This upright plate carries one end of a bridge on a 20 mm round track.

Datum: the track's axis at the plate's middle; u along, w up. The near face stands 16 mm from the axis. Four grooved rollers run on the track, axes at w = ±28, in 18 mm bushes; the lower bushes are 1 mm eccentric. A horizontal plate sits on top at w = 102, with M8 screws at u = ±30 and ±90 and 6 mm dowels at ±60.

A drive unit's end face is at u = 200 or -200, depending on the side of the machine. Spring leaves tie it to both faces between w = 10 and 50, and need 50 mm of free length. They take M5 screws at w = 15 and 45, 57.5 mm from the unit. Sensors: M14 x 1 at (55, 45), M12 x 1 at (0, 65). An M10 stop pin enters the end edge at w = 25, and a wiper screws to the lower end.

Load 1 kN, in spray. 200 a year.

Screws enter this plate from its edges as well as its faces, and that sets the thickness. At 25 mm, the M10 thread for the stop pin has 7.5 mm of metal on each side. 6061-T6 tooling plate comes flat at that thickness, so only the outline and holes are milled.

The rollers stand 230 mm apart along the track, to resist tipping. The lower holes are shifted 1 mm, so that the eccentric bushes start with the roller in line. Below them 11 mm of plate remains.

The plate is 370 mm long at the bottom, where the wiper goes. Above w = 8 I cut each end back by 36 mm, to u = ±149. That gives the spring leaves 51 mm of free length without moving the drive away. The inner corners have a 6.5 mm radius, for the cutter and against cracks.

Both ends get the same threads, so one plate serves either side of the machine.

CAD program (build123d, mm):

```python
"""Roller plate."""

from build123d import *

UPPER_W = 86
SCALE_AT = 45
FLAG_W = 65
ROLL_AT = 28
FACE, PLATE = 16, 25  # every roller plate starts FACE from its way
MID = FACE + PLATE / 2
BUSH_D = 18
ECCENTRIC = 1
LEAD_IN = 0.5
LINK_W = 30
LINK_LAP = 13
LINK_LAP_PITCH = 30
SHOULDER_L, SHOULDER_W = 36, 8
END_SCREWS = ((23, -28), (34, -28))
ROLLER_PLATE_L = 370
ROLLER_PLATE_LOW = -48
X_ROLLER_U = 115
TOP_PLATE_L = ROLLER_PLATE_L - 2 * SHOULDER_L
TOP_PLATE_W = UPPER_W + FACE
TOP_SCREW_U, TOP_DOWEL_U = (-90, -30, 30, 90), (-60, 60)
STRIKER_W = 25
HEAD_D = 14
X_HEAD_U = 55
SWITCH_D = 12
PITCH = {3: 0.5, 4: 0.7, 5: 0.8, 6: 1, 8: 1.25, 10: 1.5, 12: 1.75, 16: 2, 20: 2.5}
PX = (1, 0, 0)
PY = (0, 1, 0)
NY = (0, -1, 0)
PZ = (0, 0, 1)
UNDER = (Align.CENTER, Align.CENTER, Align.MAX)


def row(pitch, count):
    return [(k - (count - 1) / 2) * pitch for k in range(count)]


def facing(out, spots):
    """Places whose z points along out."""
    return [Plane(spot, x_dir=PY if out[0] else PX, z_dir=out).location for spot in spots]


def drill(d, out, spots, depth):
    with Locations(*facing(out, spots)):
        Cylinder(d / 2, depth, align=UNDER, mode=Mode.SUBTRACT)


def tap(d, out, spots, depth):
    """A blind thread, with its core hole three pitches deeper."""
    drill(d, out, spots, depth)
    drill(round(d - PITCH[d], 1), out, spots, depth + 3 * PITCH[d])


def ream(d, out, spots, depth):
    """An H7 hole with a lead-in."""
    drill(d, out, spots, depth)
    with Locations(*facing(out, spots)):
        Cone(d / 2, d / 2 + LEAD_IN, LEAD_IN, align=UNDER, mode=Mode.SUBTRACT)


def corners(sketch, points):
    return [sketch.vertices().sort_by_distance(point)[0] for point in points]


LINK_LAP_SCREWS = [(-SHOULDER_L - LINK_LAP / 2, w) for w in row(LINK_LAP_PITCH, 2)]

half, top = ROLLER_PLATE_L / 2, TOP_PLATE_L / 2
with BuildPart() as plate:
    with BuildSketch(Plane.XZ.offset(-FACE)) as outline:
        Polygon((0, ROLLER_PLATE_LOW), (half, ROLLER_PLATE_LOW), (half, SHOULDER_W), (top, SHOULDER_W), (top, TOP_PLATE_W), (0, TOP_PLATE_W), align=None)
        fillet(corners(outline, [(top, SHOULDER_W), (half, ROLLER_PLATE_LOW)]), 6.5)
        mirror(about=Plane.YZ)
    extrude(amount=-PLATE)
    for end in (-1, 1):
        ream(BUSH_D, NY, [(end * X_ROLLER_U, FACE, ROLL_AT), (end * X_ROLLER_U - ECCENTRIC, FACE, -ROLL_AT)], PLATE)
        drill(5, NY, [(end * (half + u), FACE, LINK_W + w) for u, w in LINK_LAP_SCREWS], PLATE)  # M5
        tap(4, (end, 0, 0), [(end * half, *spot) for spot in END_SCREWS], 9)
        tap(10, (end, 0, 0), [(end * top, MID, STRIKER_W)], 16.5)
    drill(SWITCH_D, NY, [(0, FACE, FLAG_W)], PLATE)  # M12 x 1
    drill(HEAD_D, NY, [(X_HEAD_U, FACE, SCALE_AT)], PLATE)  # M14 x 1
    tap(8, PZ, [(u, MID, TOP_PLATE_W) for u in TOP_SCREW_U], 17)
    ream(6, PZ, [(u, MID, TOP_PLATE_W) for u in TOP_DOWEL_U], 13)

result = plate.part
```
